Steel pipe up to 60.3 mm across passes through this turning part of a threading machine and is driven by it at 22 rpm with 275 N m. Measure from its front face. A chuck body bolts to that face with six M6 screws and three 8 mm dowels on a 40 mm radius; with one jaw at 0 degrees, the screws are at 38 and 82 and the dowels at 60, repeated every 120. A scroll disc with a 94.05 mm bore turns on the first 44 mm. The drive gear, with an 84 mm bore and a 12 x 8 x 22 key, fills 44 to 69 mm, and its rear face must bear on a bronze bush. The two bushes have 80 mm bores and span 69 to 94 and 184 to 209 mm. A rear chuck hub, bored 80 mm, covers 209.3 to 234.5 mm; three M6 screws enter through it at 221 mm, at 10, 130 and 250 degrees. 1,500 a year, oiled.

One C45 steel part, turned and bored, does everything here, with the outside stepping down towards the rear so that the gear, the bushes and the hub slide on in turn.

The 66 mm bore leaves 2.8 mm all round the largest pipe. The journals are 79.92 mm, for 0.08 mm of play in the bushes. That leaves a 7 mm wall, which is enough because the drive torque goes forward from the gear to the chuck and not through the journals.

The nose is 93.9 mm across, so its 14 mm wall holds the screws and dowels near its middle. Its shoulder at 44 mm locates the gear. The gear seat is 84.08 mm, a press fit, and stops at 68.5 mm, half a millimetre short, so the gear and not the spindle meets the bush.

The key carries 275 / 0.042 = 6.5 kN if the press fit gives no help, or about 140 MPa on the straight part of its seat. Its 5 mm deep seat leaves 4 mm to the bore. The part is 234 mm long.

CAD program (OpenSCAD, mm):

```openscad
/* Spindle. */

$fn = 96;
eps = 0.01;

JOURNAL_D = 80;
BORE_D = 66;
NOSE_D = 94;
GEAR_X = 332;
GEAR_W = 25;
GEAR_SEAT = 84;
FRONT_X = 288;
FRONT_SCREWS = [38, 82];
REAR_X = 544;
BOLT_R = 40;
LOBE_TURN = 50;
REAR_SCREW_Z = 35;
THREAD = 1;  // pitch of M6

GEAR_Z = GEAR_X - FRONT_X;
SPINDLE_L = 234;
JAWS = [0, 120, 240];
DOWELS = [for (a = JAWS) a + 60];
SCREWS = [for (a = JAWS, b = FRONT_SCREWS) a + b];

SPINDLE_STEPS = [
    [NOSE_D - 0.1, GEAR_Z],
    [GEAR_SEAT + 0.08, GEAR_Z + GEAR_W - 0.5],
    [JOURNAL_D - 0.08, SPINDLE_L]
];

// A shaft or bush from [diameter, end] steps, chamfered at both ends.
module stepped(start, steps, bore = 0, edge = 0.5) {
    n = len(steps) - 1;
    first = steps[0][0] / 2;
    last = steps[n][0] / 2;
    end = steps[n][1];
    rotate_extrude($fn = 192)
        polygon([
            [bore / 2, start],
            [first - edge, start],
            [first, start + edge],
            for (i = [0:1:n - 1]) each [
                [steps[i][0] / 2, steps[i][1]],
                [steps[i + 1][0] / 2, steps[i][1]]
            ],
            [last, end - edge],
            [last - edge, end],
            [bore / 2, end]
        ]);
}

// A key's seat on the +x side of a shaft.
module keyway(z, d, width, length, depth) {
    translate([d / 2 - depth, 0, z])
        rotate([90, 0, 90])
            linear_extrude(depth + 1)
                hull()
                    for (s = [-1, 1])
                        translate([0, s * (length - width) / 2])
                            circle(d = width);
}

// Holes up from the nose face, at angles on the bolt circle.
module drill(angles, d, depth) {
    for (a = angles)
        rotate(a)
            translate([BOLT_R, 0, -eps])
                cylinder(d = d, h = depth + eps);
}

// Tapped holes through the wall at the tail
module tail_hole() {
    translate([0, 0, REAR_X - REAR_SCREW_Z - FRONT_X])
        rotate([0, 90, 0])
            cylinder(d = 6, h = JOURNAL_D / 2 + 1);
}

module spindle() {
    difference() {
        stepped(0, SPINDLE_STEPS, bore = BORE_D);
        keyway(GEAR_Z + GEAR_W / 2, GEAR_SEAT, 12, 22, 5);
        // a blind thread is drilled three pitches deeper
        drill(SCREWS, 6, 16);
        drill(SCREWS, 6 - THREAD, 16 + 3 * THREAD);
        drill(DOWELS, 7.98, 11);
        for (a = JAWS)
            rotate(180 - LOBE_TURN - a)
                tail_hole();
    }
}

spindle();
```
